A mobile robot's 21.5 kg battery slides into its steel frame from the front and plugs in at the back. This part shuts the opening and keeps the pack plugged in.

Heights are from the frame's floor, widths from the centre line:
- Opening in a flat wall: 466 mm wide, 155 mm high from the floor, top corners R12.
- M6 threads in the wall at ±250 mm, heights 42 and 132 mm.
- M6 threads in two bosses of the pack, flush with the wall's front, at ±150 mm, height 40 mm.
- A shelf juts out above, at 180 mm. Farther forward, at ±240 mm, tabs hang from it down to 151 mm, and brackets stand 34 mm up from the floor. They stay on when the door is removed.
- Forward pull of the pack when braking down a ramp: about 40 N.
- Indoors, dry. Removed for each battery change with a hex key. 120 a year.

The wall and the battery's bosses are flush, so one flat plate reaches both and needs no bends. It is laser cut from 4 mm S355 and powder coated.

At 530 x 168 mm it laps the opening by 32 mm at each side and 16 mm at the top. Its lower edge stays 3 mm off the floor, so it never jams there, and its upper edge stays 9 mm below the shelf. It is too tall to pass upright under the shelf's tabs. Tipped by 60 degrees it is 88 mm high, and passes through the 117 mm between the heights of tabs and brackets.

Six 6.6 mm holes take M6 screws: four into the wall, two into the pack. The pack is thus held by the door itself and cannot creep out of its connector. Forty newtons hardly bend such a plate; the thickness keeps a wide, unflanged sheet flat and stiff to handle, at 2.8 kg. The corners are rounded to 12 mm for the hands that carry it.

The model, in build123d:

```python
"""Battery door. Shuts the frame in front of the battery, and holds the pack in its socket.

z = 0 is the ground, 33 below the frame's floor; y = 0 is the wall's front face.
"""

from build123d import *

CLEAR = {3: 3.4, 4: 4.5, 5: 5.5, 6: 6.6, 8: 9, 10: 11, 12: 13.5}
FLOOR_Z = 28
FLOOR_T = 5
BED_Z = FLOOR_Z + FLOOR_T
ARCH_R = 12
DOOR, DOOR_T, DOOR_Z, DOOR_SCREW = (530, 168), 4, 120, (250, 45)
BATTERY_BOSS = (150, 40, 20)
SIDES = (-1, 1)
CUT = Mode.SUBTRACT


def four(x, y):
    return [(i * x, j * y) for j in SIDES for i in SIDES]


def holes(diameter, spots):
    with Locations(*spots):
        Circle(diameter / 2, mode=CUT)


DOOR_SCREWS = [(x, DOOR_Z + z) for x, z in four(*DOOR_SCREW)]
BATTERY_SCREWS = [(s * BATTERY_BOSS[0], BED_Z + BATTERY_BOSS[1]) for s in SIDES]

with BuildPart() as door:
    with BuildSketch(Plane.XZ):
        with Locations((0, DOOR_Z)):
            RectangleRounded(*DOOR, ARCH_R)
        holes(CLEAR[6], DOOR_SCREWS + BATTERY_SCREWS)
    extrude(amount=DOOR_T)

result = door.part
```
